A robot's wrist bends in a yoke, which also houses the drive that bends it.

- Datum: the wrist's centre; z points to the hand, x is the bend axis.
- At z = -171 the forearm's output carries an adapter 56 mm across and 14 mm long, with twelve M3 threads round it.
- The drive lies along x at z = -103, with its output face at x = 49. Its flange is 75 mm across, held from 16 mm behind that face by six M3 screws and a 3 mm dowel on 67.5 mm. The body is 62 mm across. Behind it a cover, 75.4 mm across and 3 mm thick, closes the housing at x = -43.5 with three M3 screws on 67 mm.
- The hand's drum turns ±70 degrees on two flanged bearings, 42 mm outside, between x = ±38.5 and ±47.5.
- A crank and rod outside, at x = 58, drive it. Two 8 mm stop pins stand at z = -40 and -57.7.
- The rod loads the near bearing with 1.8 kN along z, and with 4.1 kN when the drive gives its peak of 36 N m at 70 degrees. Bending at the adapter is 30 N m, and 58 N m when the drive gives its peak with the hand straight and the load 280 mm from the wrist's centre.
- A harness leaves the drive's housing at one side, left or right.
- 400 a year.

The yoke is one piece because both bearings must stay in line with each other and square to the forearm. I cast it in A356 by the investment process and mill collar, drive seat and bearing bores.

A 64 mm neck fits over the adapter and stands on its end, clamped by twelve countersunk screws. Tightened to 2 kN each, they hold 12 x 2 x 0.15 = 3.6 kN by friction. About the adapter's edge, 28 mm out, that is 100 N m against the 58. Across it lies an 81 mm drum for the drive. Its wall is 3.5 mm, but 2.7 mm round the drive's flange and 2.5 mm round the cover. Two cheeks, 7.5 mm thick, reach forward from x = 39, so the hand's drum has 0.5 mm at each side. Spot faces 1 mm deep stop the bearings' flanges and locate the hand both ways.

The cheeks narrow to 36 mm behind the bearings, so that parts of the hand can swing past. Beside a stop pin 28 x 7.5 mm remain, and 1.8 kN gives 9 MPa, 4.1 kN 20 MPa. The near cheek is weaker where it joins the drum, on the 2.7 mm wall round the drive's flange. If the two sides of this ring, 13.5 x 2.7 mm each, carry the pull alone, 4.1 kN gives 56 MPa. Bending adds to that, probably more than the pull itself, because the cheek stands 6 mm in front of the drive's solid seat. I have not worked it out, so a first casting must bear 4.1 kN at the near bearing, pulled away from the drum, without a lasting bend before the series is cast. If it bends, the corner between cheek and drum must be filled 5 mm high, back to x = 31. At the tips there are 4.5 mm round the bearing. The two sides, 31 mm² each, take the same 4.1 kN at 66 MPa, again without bending, and the same test must prove them. The drum has two 10 mm harness holes. One is used in each arm and the other plugged, so a single casting serves both.

The part in build123d (millimetres):

```python
"""Wrist yoke. J5 is the joint that turns the adapter, J6 the drive that bends the wrist."""

import math
from functools import cache
from typing import NamedTuple
from build123d import *

J5_FACE = 143
FOREARM = 314
J6_FACE = 49
J6_BACK = 103
YOKE_D, YOKE_HALF, YOKE_NECK, YOKE_TIP, YOKE_WAIST, YOKE_GAP = 81, 46.5, 64, 25.5, 36, 39
PAD_AT = 38.5
TRUNNION_BEARING = 42
TRUNNION_W = 9
TRUNNION_FLANGE = 45
TRUNNION_FLANGE_T = 2
WRIST_STOP = 75
STOP_PIN = 8
CRANK = 30
CRANK_NOSE = 37
CRANK_EYE = 19


class Drive(NamedTuple):
    """A joint cartridge. Its output face is z = 0, and depths count back from there."""

    size: int
    ratio: int
    spline: float  # circular spline, a plain ring
    spline_w: float
    spline_pcd: float
    spline_screw: int
    cup: float  # flexspline
    cup_room: float
    cup_depth: float
    boss: float
    boss_bore: float
    boss_pcd: float
    boss_screw: int
    boss_screws: int
    screws: int  # in the mounting flange
    journal: float  # crossed roller bearing, bore and outside
    race: float
    stator: float  # motor
    stack: float
    winding: float
    air_gap: float
    rotor_bore: float
    brake_l: float
    tie_screw: int  # length of the three screws through board holder, brake and motor carrier
    pilot: float  # output face
    out_pcd: float
    out_screw: int
    adapter: float
    collar_screw: int
    rated: float  # N m without pause: the motor's torque x ratio x 0.72 for gear and seals, which is under the reducer's greatest mean load
    peak: float  # at the driver's current limit; the reducer bears more, and the output face holds it by friction alone
    relief: float = 0  # off the board holder's outside, to clear the ribs of the link's drum

    body = property(lambda s: s.spline + 2 * SLEEVE)
    flange = property(lambda s: s.spline + 15)
    mount_pcd = property(lambda s: s.spline + 7.5)
    cover_pcd = property(lambda s: s.spline + 7)
    carrier = property(lambda s: s.stator + 10)
    rim_pcd = property(lambda s: s.stator + 5)
    land = property(lambda s: s.journal + 8)
    seal = property(lambda s: (s.land, s.land + 8, SEAL_W))
    ring_thread = property(lambda s: s.race + 2)
    out_length = property(lambda s: 2 * s.out_screw + 4)
    seat = property(lambda s: CUP_AT + s.cup_depth)
    floor = property(lambda s: s.seat + s.spline_w)
    carrier_at = property(lambda s: s.floor + MOTOR_FLANGE_T)
    bearing_at = property(lambda s: s.carrier_at - BEARING_LIP - INPUT_BEARING[2])
    stack_at = property(lambda s: s.carrier_at - WINDING_GROOVE[1] + 0.6 + s.winding)
    rim = property(lambda s: s.stack_at + s.stack + s.winding + 1)
    tail = property(lambda s: s.rim + s.brake_l)
    tie_seat = property(lambda s: s.carrier_at + s.tie_screw - 5)
    board = property(lambda s: s.tail + BOARD_GAP)


SIZE_17 = Drive(size=17, ratio=120, spline=60, spline_w=6.5, spline_pcd=54, spline_screw=3, cup=43.2, cup_room=46, cup_depth=21.4, boss=27, boss_bore=11, boss_pcd=19, boss_screw=5, boss_screws=6,
                screws=6, journal=30, race=55, stator=50, stack=8, winding=4, air_gap=35, rotor_bore=26, brake_l=8, tie_screw=25, pilot=13, out_pcd=24, out_screw=4, adapter=56, collar_screw=3, rated=21, peak=36)
LAND = 4
RACE_W = 10
NUT_T = 3.5
SEAL_W = 2.5
RACE_END = LAND + RACE_W
CUP_AT = RACE_END + NUT_T + 0.5
MOUNT_AT, SEAT_L, RIB = 16, 12, 8  # the flange's back, the length of the link's bore behind it, and the ribs beyond
SLEEVE = 1
MOTOR_FLANGE_T = 7
BEARING_LIP = 0.8
WINDING_GROOVE = (10, 2)
INPUT_BEARING = (15, 24, 5)
ADAPTER_T = 14
ADAPTER_SCREW_AT = 8
COLLAR_SCREWS = 12
BOARD_GAP = 4
LEAD_IN = 0.5
PRESS = 0.02
SLIP = 0.03
SNUG = 0.01
PITCH = {2.5: 0.45, 3: 0.5, 4: 0.7, 5: 0.8, 6: 1, 8: 1.25, 10: 0.75, 12: 1.75, 20: 1.5}  # M10 and M20 are fine threads
CLEARANCE = {2.5: 2.9, 3: 3.4, 4: 4.5, 5: 5.5, 6: 6.6, 8: 9}
COUNTERBORE, BUTTON_COUNTERBORE = {3: 5.8, 4: 8, 5: 10, 6: 11, 8: 14}, {4: 8.5}
UP, DOWN = (Align.CENTER, Align.CENTER, Align.MIN), (Align.CENTER, Align.CENTER, Align.MAX)


class Holes(NamedTuple):
    """Like holes. Each mouth has its z out of the material. Kinds: drilled, reamed, bored (d is the hole's); tapped, tapped through, clear, countersunk, counterbored (d is the screw's)."""

    kind: str
    d: float
    depth: float
    mouths: list
    seat: float = 0  # how far below the mouth a sunk head lies
    button: bool = False  # the screws have low, wide button heads

    counterbore = property(lambda holes: (BUTTON_COUNTERBORE if holes.button else COUNTERBORE)[holes.d])


def ring(plane, pcd, angles):
    """Mouths on a bolt circle; angles may be a count."""
    angles = [k * 360 / angles for k in range(angles)] if isinstance(angles, int) else angles
    return [plane.location * Rot(Z=a) * Pos(pcd / 2, 0) for a in angles]


def spots(plane, points):
    return [plane.location * Pos(*p) for p in points]


def radial(plane, d, angles):
    """Mouths round a cylinder that stands on the plane."""
    return [plane.location * Rot(Z=a) * Pos(d / 2, 0) * Rot(Y=90) * Rot(Z=90) for a in angles]


def top(z):
    return Plane.XY.offset(z)


def drill(sets):
    """Cuts sets of holes in the part that is being built."""
    for holes in sets:
        with Locations(*holes.mouths):
            d = CLEARANCE[holes.d] if holes.kind in ("clear", "countersunk", "counterbored") else holes.d
            Cylinder(d / 2, holes.depth, align=DOWN, mode=Mode.SUBTRACT)
            if holes.kind == "tapped":
                Cylinder((d - PITCH[d]) / 2, holes.depth + 3 * PITCH[d], align=DOWN, mode=Mode.SUBTRACT)
            elif holes.kind == "reamed":
                Cylinder(d / 2 - 0.1, holes.depth + 0.5, align=DOWN, mode=Mode.SUBTRACT)
            elif holes.kind == "counterbored":
                Cylinder(holes.counterbore / 2, holes.seat, align=DOWN, mode=Mode.SUBTRACT)
            elif holes.kind == "countersunk":
                rim = 1.12 * holes.d + holes.seat
                Cone(1, rim, rim - 1, align=DOWN, mode=Mode.SUBTRACT)
            elif holes.kind == "bored":
                Cone(d / 2 - LEAD_IN, d / 2 + LEAD_IN, 2 * LEAD_IN, align=DOWN, mode=Mode.SUBTRACT)


def barrel(plane, d, z0, z1, mode=Mode.ADD):
    """Adds or cuts a cylinder along the plane's normal."""
    with Locations(plane.offset(min(z0, z1))):
        Cylinder(d / 2, abs(z1 - z0), align=UP, mode=mode)


def rounded(plane, w, h, radius, at=(0, 0)):
    with BuildSketch(plane) as sketch:
        with Locations(at):
            RectangleRounded(w, h, radius)
    return sketch.sketch


def staggered(count, start=0):
    return [start + (k + 0.5) * 360 / count for k in range(count)]


J5_OUT = top(J5_FACE - FOREARM)
J6_PLANE = Plane((J6_FACE, 0, -J6_BACK), x_dir=(0, 1, 0), z_dir=(1, 0, 0))
COVER_ANGLES = (30, 150, 270)


def behind(plane, depth):
    """The plane that lies so far behind this one and faces the other way."""
    return Plane(plane.origin - plane.z_dir * depth, x_dir=plane.x_dir, z_dir=-plane.z_dir)


def seat_holes(s, plane, rear=MOUNT_AT + SEAT_L):
    """Where a link takes a cartridge. In a drum the bore goes on through the ribs to the rear face."""
    face = plane.offset(-MOUNT_AT)
    return [Holes("bored", s.body + 0.05, rear - MOUNT_AT, [face.location]), Holes("tapped", 3, 7, ring(face, s.mount_pcd, staggered(s.screws))), Holes("reamed", 3 + SLIP, 5, ring(face, s.mount_pcd, [0]))]


def cover_holes(s, plane, depth):
    return Holes("tapped", 3, 8, ring(behind(plane, depth), s.cover_pcd, COVER_ANGLES))


def collar_holes(s, plane, outside):
    """Where a link's collar slides over an adapter."""
    return [Holes("bored", s.adapter, ADAPTER_T, [behind(plane, 0).location]),
            Holes("countersunk", s.collar_screw, (outside - s.adapter) / 2 + 1, radial(plane.offset(ADAPTER_SCREW_AT), outside, staggered(COLLAR_SCREWS)), 0.3)]


def drum_room(s, plane, bore, depth):
    """The room round a cartridge behind its seat, less three ribs for the cover's screws."""
    with BuildSketch(behind(plane, MOUNT_AT + SEAT_L)) as sketch:
        Circle(bore / 2)
        with Locations(*ring(Plane.XY, s.cover_pcd, COVER_ANGLES)):
            Circle(RIB / 2, mode=Mode.SUBTRACT)
            Rectangle(RIB, RIB, align=(Align.MIN, Align.CENTER), mode=Mode.SUBTRACT)
    extrude(sketch.sketch, depth - MOUNT_AT - SEAT_L, mode=Mode.SUBTRACT)


YOKE_COVER_T = 3
YOKE_REAR = J6_FACE + YOKE_HALF - YOKE_COVER_T
YOKE_NECK_WAY = rounded(J5_OUT.offset(ADAPTER_T - 1), 40, 40, 14, (-4, 0))


def yoke_cheek(x):
    """Waisted, so that parts of the hand can swing past."""
    with BuildSketch(Plane.YZ.offset(x)) as sketch:
        Circle(YOKE_TIP)
        Rectangle(YOKE_WAIST, J6_BACK, align=(Align.CENTER, Align.MAX))
        with Locations((0, -J6_BACK)):
            Circle(YOKE_D / 2)
        fillet(sketch.vertices().filter_by(lambda v: abs(abs(v.X) - YOKE_WAIST / 2) < 0.01), 30)
    return sketch.sketch


@cache
def yoke_casting():
    """A collar on J5's adapter, the drum of J6 across it, and two cheeks that reach to the wrist's centre."""
    s = SIZE_17
    with BuildPart() as yoke:
        barrel(J6_PLANE, YOKE_D, -J6_FACE - YOKE_HALF, YOKE_HALF - J6_FACE)
        barrel(J5_OUT, YOKE_NECK, 0, FOREARM - J5_FACE - J6_BACK)
        fillet(yoke.edges().filter_by(GeomType.BSPLINE), 5)
        for x in (YOKE_GAP, -YOKE_HALF):
            extrude(yoke_cheek(x), YOKE_HALF - YOKE_GAP)
        fillet([edge for end in (0, -1) for edge in yoke.faces().sort_by(Axis.X)[end].edges()], 2)
        barrel(J6_PLANE, s.flange + 0.6, -MOUNT_AT, 0, Mode.SUBTRACT)
        drum_room(s, J6_PLANE, YOKE_D - 7, YOKE_REAR)
        barrel(J6_PLANE, YOKE_D - 5, -YOKE_REAR - YOKE_COVER_T, -YOKE_REAR, Mode.SUBTRACT)
        extrude(YOKE_NECK_WAY, 40, mode=Mode.SUBTRACT)
    return yoke.part


def stop_distance(arm):
    """From a pivot to the pin on the cheek's middle line that an eye on so long an arm meets at WRIST_STOP."""
    angle = math.radians(WRIST_STOP)
    return round(arm * math.sin(angle) + math.sqrt(((CRANK_EYE + STOP_PIN) / 2) ** 2 - (arm * math.cos(angle)) ** 2), 1)


PLUG_WAY = 10
YOKE_WAY_AT = -80
YOKE_WAY_ANGLES = (70, 110)
YOKE_CHEEKS = [Plane((side * YOKE_HALF, 0, 0), x_dir=(0, 1, 0), z_dir=(side, 0, 0)) for side in (1, -1)]
YOKE_SPOT = YOKE_HALF - PAD_AT - TRUNNION_W + TRUNNION_FLANGE_T  # the bearings' flanges stop on spot faces so deep, and locate the hand both ways
YOKE_COLLAR = collar_holes(SIZE_17, J5_OUT, YOKE_NECK)
YOKE_BEARING_BORE = Holes("bored", TRUNNION_BEARING - SNUG, 2 * YOKE_HALF - YOKE_SPOT, [YOKE_CHEEKS[0].offset(-YOKE_SPOT).location])
YOKE_STOPS = Holes("reamed", STOP_PIN - PRESS, YOKE_HALF - YOKE_GAP, spots(YOKE_CHEEKS[0], [(0, -stop_distance(CRANK)), (0, stop_distance(CRANK_NOSE) - J6_BACK)]))
YOKE_CABLE_HOLES = Holes("drilled", PLUG_WAY, 5, radial(J6_PLANE.offset(YOKE_WAY_AT), YOKE_D, YOKE_WAY_ANGLES))
YOKE_HOLES = seat_holes(SIZE_17, J6_PLANE, YOKE_REAR) + [cover_holes(SIZE_17, J6_PLANE, YOKE_REAR), YOKE_BEARING_BORE, YOKE_STOPS, YOKE_CABLE_HOLES] + YOKE_COLLAR

with BuildPart() as yoke:
    add(yoke_casting())
    for cheek in YOKE_CHEEKS:
        barrel(cheek, TRUNNION_FLANGE + 0.6, -YOKE_SPOT, 0, Mode.SUBTRACT)
    drill(YOKE_HOLES)

result = yoke.part
```
